This pulley drives a lathe spindle by belt from a 37 kW motor and its two-speed gearbox.

- Shaft: 60 mm in diameter, 158 mm long from its shoulder, pointing down. Its round-ended key is 18 mm wide and 142 mm long, and stands 4.1 mm out of the shaft. A washer 90 mm across and 12 mm thick, held by one M16x30 screw in the shaft's lower end, keeps the pulley on.
- Belts: two SPB belts side by side, each of four wedges joined by a band. All eight wedges are 19 mm apart. Wedges reach 9.5 mm inside the pitch line; the band's underside lies 4.5 mm outside it.
- Spindle pulley: 460 mm pitch diameter. Reduction 2.19:1.
- Torque: 2,700 N m at the spindle, so 2,700/2.19 = 1,230 N m here.
- Speed: 1,200 rpm at the spindle, so 2,630 rpm here.
- The finished drive is lowered through a 300 mm hole with the pulley on it.
- Dry room, belt dust. 20 a year.

460/2.19 gives a pitch diameter of 210 mm. Eight grooves at 19 mm take 133 mm between the outer centres. I make the pulley 159 mm wide, held within 0.2 mm, which leaves 12.5 mm from the top groove's centre to the upper face and 13.5 mm from the bottom groove's centre to the lower one. At 158 mm, the full length of the shaft, the pulley would end flush with the shaft, and the washer could seat on the shaft's end and leave the pulley loose. So the lower face stands 1 mm past the shaft's end, and the washer clamps the pulley against the shoulder. The screw still reaches 30 - 12 - 1 = 17 mm into the shaft.

The grooves have 38 degrees, right for SPB at this diameter. Their floor lies 14 mm inside the pitch line, so the wedges hang on their flanks with 4.5 mm free below. The rim is 217 mm, 3.5 mm outside the pitch line, and clears the band by 1 mm.

Grey iron GJL-300 wears well under belts. The rim runs at π × 0.217 × 2,630/60 = 30 m/s, so the pulley is balanced.

It is a solid body, turned all over, with a broached keyway. The key presses with 1,230/0.03 = 41 kN on 4.1 × 124 mm, about 80 MPa. From keyway to groove floor about 55 mm of iron remain.

The model, in CadQuery:

```python
"""Motor pulley.

The origin is on the shaft's axis, level with the top of the deck that has the 300 mm hole; +z is up.
The shaft's shoulder is at z = -70.
"""

import math
import cadquery as cq

KEY = {22: (6, 6, 2.8), 24: (8, 7, 3.3), 25: (8, 7, 3.3), 32: (10, 8, 3.3), 60: (18, 11, 4.4), 135: (36, 20, 8.4), 210: (50, 28, 11.4)}  # DIN 6885 by shaft: width, height, depth in the hub
REAR_DECK = 680
NOSE_Z = 1230
PULLEY_Z = (-800, -620)
MOTOR_PITCH_D = 210
BELTS, BELT_PITCH, BELT_WIDTH, GROOVE_ANGLE, BELT_GROOVE, PULLEY_W = 8, 19, 14, 38, (-14, 4), 158  # SPB with aramid cord: low range asks 4.6 kW of each at 288 rpm, and each is good for about 5.7
BELT_HEIGHT = NOSE_Z + PULLEY_Z[1] - PULLEY_W / 2
MOTOR_SHAFT = 60
MOTOR_PULLEY_MID = BELT_HEIGHT - REAR_DECK
MOTOR_PULLEY_W = PULLEY_W + 1  # within 0.2; the lower face stands past the shaft's end, so that the washer clamps the pulley
MOTOR_PULLEY_BOTTOM = MOTOR_PULLEY_MID + PULLEY_W / 2 - MOTOR_PULLEY_W


def vee(pitch_d, z, inner, outer):
    """The (r, z) corners of a belt or its groove, from inner to outer of the pitch line."""
    half = [(pitch_d / 2 + r, BELT_WIDTH / 2 + r * math.tan(math.radians(GROOVE_ANGLE / 2))) for r in (inner, outer)]
    return [*((r, z - h) for r, h in half), *((r, z + h) for r, h in half[::-1])]


pulley = (
    cq.Workplane("XY", origin=(0, 0, MOTOR_PULLEY_BOTTOM))
    .circle((MOTOR_PITCH_D + 7) / 2)
    .circle(MOTOR_SHAFT / 2)
    .extrude(MOTOR_PULLEY_W)
    .edges("%CIRCLE")
    .chamfer(1)
)

for k in range(BELTS):
    z = MOTOR_PULLEY_MID + (k - (BELTS - 1) / 2) * BELT_PITCH
    groove = (
        cq.Workplane("XZ")
        .polyline(vee(MOTOR_PITCH_D, z, *BELT_GROOVE))
        .close()
        .revolve(360, (0, 0, 0), (0, 1, 0))
    )
    pulley = pulley.cut(groove)

key_width, _, key_in_hub = KEY[MOTOR_SHAFT]
keyway = cq.Workplane("XY", origin=(0, 0, MOTOR_PULLEY_BOTTOM)).box(
    MOTOR_SHAFT / 2 + key_in_hub, key_width, MOTOR_PULLEY_W, centered=(False, True, False)
)

result = pulley.cut(keyway)
```
